- Job: the fixed seat on which a robot's whole hydraulic arm stands and from which it is lifted off for repair.
- Below: a vertical steel pipe, 139.7 mm outside and 129.7 mm inside, on the same axis.
- Above: the arm's round base, 210 mm across and 30 mm thick. Eight M12 × 45 screws come down through it on a 182 mm circle, at ±38°, ±64°, ±86° and ±165° from straight ahead. Two 10 mm dowels project from it on a 180 mm circle, at 0° and 180°.
- An angle sensor 47 mm across hangs under the middle of the base and is changed from below.
- Loads: 2 kN m of overturning and 0.88 kN m of slewing torque, reversing.
- The arm is screwed down and released from above only.
- Ten a year.

The arm must come off from above, so the seat itself has to hold the threads. I cut a ring from 15.9 mm S355 plate by laser and weld it to the pipe. Only then do I skim its top flat and drill, tap and ream it, because the weld's shrinkage cups the ring and would pull finished dowel holes out of place. A skim of up to 0.5 mm leaves 15.4 mm of plate, still enough for the screws. Outside it matches the base at 210 mm.

The plate's thickness follows from the screws: 45 mm less the 30 mm base leaves 15 mm in the thread, 1.25 diameters of M12. If the screws were evenly spaced, the overturning moment would pull 4 × 2,000 / (8 × 0.182) = 5.5 kN on the worst one. Their spacing is uneven, so I allow twice that, still modest for M12.

Two reamed 10 mm holes take the dowels. If the clamped faces ever slipped, each dowel would carry 880 / 0.18 = 4.9 kN, or 62 MPa in shear. They also bring the arm back to the same heading after a repair.

The 100 mm opening lets the sensor and a hand tool through, and leaves the whole pipe wall under solid plate.

CAD program (build123d, mm):

```python
"""Arm flange."""

import math
from typing import NamedTuple
from build123d import *

Z = Vector(0, 0, 1)
T16 = 15.88
METRIC = {3: (0.5, 2.5, 3.4, 5.5, 2.5), 4: (0.7, 3.3, 4.5, 7, 3), 5: (0.8, 4.2, 5.5, 8.5, 4), 6: (1, 5, 6.6, 10, 5),
          8: (1.25, 6.8, 9, 13, 6), 10: (1.5, 8.5, 11, 16, 8), 12: (1.75, 10.2, 13.5, 18, 10), 16: (2, 14, 17.5, 24, 14)}
AZ_BASE_T = 30
AZ_FLANGE_D = 210


def at(point, way=Z, x_dir=None):
    """A place on a face; way points out of it."""
    return Plane(point, x_dir=x_dir, z_dir=way).location


def polar(r, angle, centre=(0, 0)):
    return centre[0] + r * math.cos(math.radians(angle)), centre[1] + r * math.sin(math.radians(angle))


def circle_of(count, d, z, way=Z, start=0):
    return [at((*polar(d / 2, start + 360 * k / count), z), way) for k in range(count)]


def deeper(places, depth):
    return [place * Pos(0, 0, -depth) for place in places]


def disc(d, centre=(0, 0)):
    return Face(Wire.make_circle(d / 2, Plane((*centre, 0))))


def along_z(face, z0, z1, mode=Mode.ADD):
    extrude(Plane.XY.offset(z0) * face, amount=z1 - z0, dir=Z, mode=mode)


def bore(places, d, depth, lead=0):
    with Locations(*places):
        Cylinder(d / 2, depth, align=(Align.CENTER, Align.CENTER, Align.MAX), mode=Mode.SUBTRACT)
        if lead:
            Cone(d / 2, d / 2 + lead, lead, align=(Align.CENTER, Align.CENTER, Align.MAX), mode=Mode.SUBTRACT)


def thread(places, d, depth, pitch=None):
    """A blind tapped hole, drilled two pitches deeper."""
    bore(places, d, depth)
    bore(places, d - pitch if pitch else METRIC[d][1], depth + 2 * (pitch or METRIC[d][0]))


class Bolts(NamedTuple):
    """Screws through a piece of thickness grip into the piece behind it; places lie on the outer face."""
    places: list
    d: int
    grip: float
    length: int
    sink: float = 0
    head: str = "ISO4762"

    def moved(self, *frames):
        return self._replace(places=[frame * place for frame in frames for place in self.places])

    @property
    def depth(self):
        return self.length - self.grip + self.sink + 2 * METRIC[self.d][0]


def tap(bolts, through=None):
    if through:
        bore(deeper(bolts.places, bolts.grip), bolts.d, through)
    else:
        thread(deeper(bolts.places, bolts.grip), bolts.d, bolts.depth)


ARM_BOLTS = Bolts([Pos(*polar(91, s * a), AZ_BASE_T) for a in (38, 64, 86, 165) for s in (-1, 1)], 12, AZ_BASE_T, 45)  # at angles where a driver passes the slewing drive that stands on the base
ARM_DOWELS = circle_of(2, 180, 0, -Z)

with BuildPart() as flange:
    along_z(disc(AZ_FLANGE_D) - disc(100), -T16, 0)
    tap(ARM_BOLTS, T16)
    bore(deeper(ARM_DOWELS, -T16), 10, T16)

result = flange.part
```
